- One toothed pulley is wanted for two motors in a robot arm, to save a second part: 1,200 a year.
- Both motors: shaft 8 mm across and 25 mm long, with a flat 0.5 mm deep that starts 3.5 mm from the motor's face.
- Belts: HTD with 3 mm pitch, 6 mm wide.
- First drive: its driven pulley has 39 teeth and must turn 1.3 times slower than the motor. The belt's middle runs 16 mm from the motor's face.
- Second drive: 24 teeth, turning 1.25 times faster than the motor, with the belt's middle at 20.5 mm.
- Each driven pulley guides the belt on the side away from its motor. Belts are slipped on from the shaft's free end.
- Load: up to 0.96 N m, reversing, at 4,500 rpm. Dry, inside a sealed housing.

Both ratios lead to the same pulley: 39 / 1.3 = 30 teeth, and 24 × 1.25 = 30. At a pitch radius of 14.3 mm the belt pulls with 0.96 / 0.0143 = 67 N, which is light, so aluminium 6061 does and keeps the inertia low. 

The toothed face is 8 mm wide for a 6 mm belt. Only the motor side has a flange, 1 mm thick and 2 mm high. The other side stays open, so the belt slips on, and the driven pulley's flange guards it there.

Behind the flange a 20 mm hub brings the length to 16 mm. An M3 set screw in the middle of the hub bears on the shaft's flat, clear of the teeth. The pulley slides along the shaft to suit either belt line.

The blank is turned with its 8 mm bore, then the grooves are milled while the hub is held in soft jaws.

The part in CadQuery (millimetres):

```python
"""Wrist motor pulley. Its open end lies on z = 0, and +z points toward the motor."""

import math
import cadquery as cq

SHAFT = 8
PITCH, OFFSET, GROOVE, DEEP, TIP, FACE = 3, 0.38, 2, 1.3, 0.3, 8  # HTD3 belt
TEETH = 30
PULLEY_FLANGE, MOTOR_PULLEY_LONG = 1, 16
HUB = 20
SET_SCREW = (3, 12.5)  # size, level
CHAMFER = 0.3


def groove_centres(r):
    """Centres of an HTD groove's round root, and of the tip radius on its +y side."""
    root, reach = r - DEEP + GROOVE / 2, GROOVE / 2 + TIP
    x = (root ** 2 + (r - TIP) ** 2 - reach ** 2) / (2 * root)
    return cq.Vector(root, 0), cq.Vector(x, math.sqrt((r - TIP) ** 2 - x ** 2))


def htd_groove(r):
    root, tip = groove_centres(r)
    out, down = tip.normalized(), (root - tip).normalized()
    flank = [tip + way * TIP for way in (out, (out + down).normalized(), down)]
    other = [cq.Vector(p.x, -p.y) for p in flank[::-1]]
    return (
        cq.Workplane("XY")
        .moveTo(flank[0].x, flank[0].y)
        .threePointArc((flank[1].x, flank[1].y), (flank[2].x, flank[2].y))
        .threePointArc((r - DEEP, 0), (other[0].x, other[0].y))
        .threePointArc((other[1].x, other[1].y), (other[2].x, other[2].y))
        .lineTo(other[2].x * 1.1, other[2].y * 1.1)
        .lineTo(flank[0].x * 1.1, flank[0].y * 1.1)
        .close()
        .extrude(FACE)
    )


r = TEETH * PITCH / math.tau - OFFSET
flange_top = FACE + PULLEY_FLANGE

pulley = (
    cq.Workplane("XZ")
    .polyline([
        (SHAFT / 2, 0),
        (r - CHAMFER, 0),
        (r, CHAMFER),
        (r, FACE),
        (r + 2, FACE),
        (r + 2, flange_top),
        (HUB / 2, flange_top),
        (HUB / 2, MOTOR_PULLEY_LONG),
        (SHAFT / 2 + CHAMFER, MOTOR_PULLEY_LONG),
        (SHAFT / 2, MOTOR_PULLEY_LONG - CHAMFER),
    ])
    .close()
    .revolve(360, (0, 0, 0), (0, 1, 0))
)

groove = htd_groove(r).val()
grooves = cq.Workplane("XY").polarArray(0, 0, 360, TEETH).eachpoint(lambda loc: groove.moved(loc))
pulley = pulley.cut(grooves)

size, level = SET_SCREW
screw_hole = cq.Workplane("YZ", origin=(0, 0, level)).circle(size / 2).extrude(r + 1)

result = pulley.cut(screw_hole)
```
